Wanted, 50,000 a year: the first gear on a small motor that runs at 20,500 rpm and stalls at 10.7 mN m. Its knurled shaft is 1.5 mm thick and stands 3.2 mm above the motor's face, out of a pilot 1 mm high. It drives a hard-anodised aluminium wheel of 52 teeth, module 0.3, cut at a 20° pressure angle and shifted inward by 0.4 module, whose axis is 9.3 mm away and whose teeth lie 1.75 to 2.75 mm above that face, inside a fixed bore of 5.0 mm that is closed 3.5 mm above the face.

The centre distance leaves 10 teeth, which gives 5.2:1. The load is small, 10.7 / 1.5 = 7 N, so the material can be chosen for cutting and for running against anodised aluminium. Brass C360 turns and hobs quickly.

Ten standard teeth would be undercut, and their roots would come close to the shaft. Shifting them outward by 0.4 module nearly removes the undercut and puts the root circle at 2.49 mm, which leaves 0.52 mm of brass round the bore. The tips are then 3.84 mm across and clear the fixed bore by over half a millimetre. The bore is 1.45 mm, so the shaft's knurl bites in and no screw or glue is needed. At 2 mm long, the pinion sits from 1.2 to 3.2 mm and overlaps the wheel by about 0.5 mm on each side. An error of a tenth in its height on the shaft therefore doesn't matter.

The model, in CadQuery:

```python
"""Motor pinion. Its lower end is z = 0, which sits 1.2 mm above the motor's face."""

import math
import cadquery as cq

STAGE_1 = (0.3, 10, 52)
PRESSURE_ANGLE = 20
SHIFT = 0.4  # pinions out, wheels in
BACKLASH = 0.015  # off the thickness of each tooth
TOOTH_CHAMFER = 0.15


def pinion_d(stage):
    return stage[0] * (stage[1] + 2 + 2 * SHIFT)


BORE_CHAMFER = 0.15
MOTOR_PINION_L = 2.0
MOTOR_PINION_BORE = 1.45


def toothed(module, teeth, shift, backlash=BACKLASH):
    """Involute teeth, the first on +X. They run a little past the tip circle, which the blank gives."""
    alpha = math.radians(PRESSURE_ANGLE)
    pitch_r = module * teeth / 2
    base_r = pitch_r * math.cos(alpha)
    root_r, over_r = pitch_r + module * (shift - 1.25), pitch_r + module * (shift + 1.05)
    thickness = module * (math.pi / 2 + 2 * shift * math.tan(alpha)) - backlash

    def polar(r, angle):
        return (r * math.cos(angle), r * math.sin(angle))

    def flank(r, side, turn, at=None):
        roll = math.acos(min(base_r / r, 1))
        half = thickness / (2 * pitch_r) + math.tan(alpha) - alpha - math.tan(roll) + roll
        return polar(at or r, turn + side * half)

    radii = [base_r + (over_r - base_r) * (k / 4) ** 1.5 for k in range(5)]
    step = 2 * math.pi / teeth
    outline = cq.Workplane("XY").moveTo(*flank(base_r, -1, 0, root_r))
    for k in range(teeth):
        turn = k * step
        outline = (
            outline.lineTo(*flank(base_r, -1, turn))
            .spline([flank(r, -1, turn) for r in radii[1:]], includeCurrent=True)
            .lineTo(*flank(over_r, 1, turn))
            .spline([flank(r, 1, turn) for r in radii[-2::-1]], includeCurrent=True)
            .lineTo(*flank(base_r, 1, turn, root_r))
            .threePointArc(polar(root_r, turn + step / 2), flank(base_r, -1, turn + step, root_r))
        )
    return outline.close()


def disc_profile(diameter, face):
    """Outside of a plain gear blank as (radius, z)."""
    r, c = diameter / 2, TOOTH_CHAMFER
    return [(r - c, 0), (r, c), (r, face - c), (r - c, face)]


stage = STAGE_1
length = MOTOR_PINION_L
outside = disc_profile(pinion_d(STAGE_1), MOTOR_PINION_L)
bore_d = MOTOR_PINION_BORE

r, c = bore_d / 2, BORE_CHAMFER
blank = (
    cq.Workplane("XZ")
    .polyline([(r, c), (r + c, 0), *outside, (r + c, length), (r, length - c)])
    .close()
    .revolve(360, (0, 0, 0), (0, 1, 0))
)

result = blank.intersect(toothed(stage[0], stage[1], SHIFT).extrude(length))
```
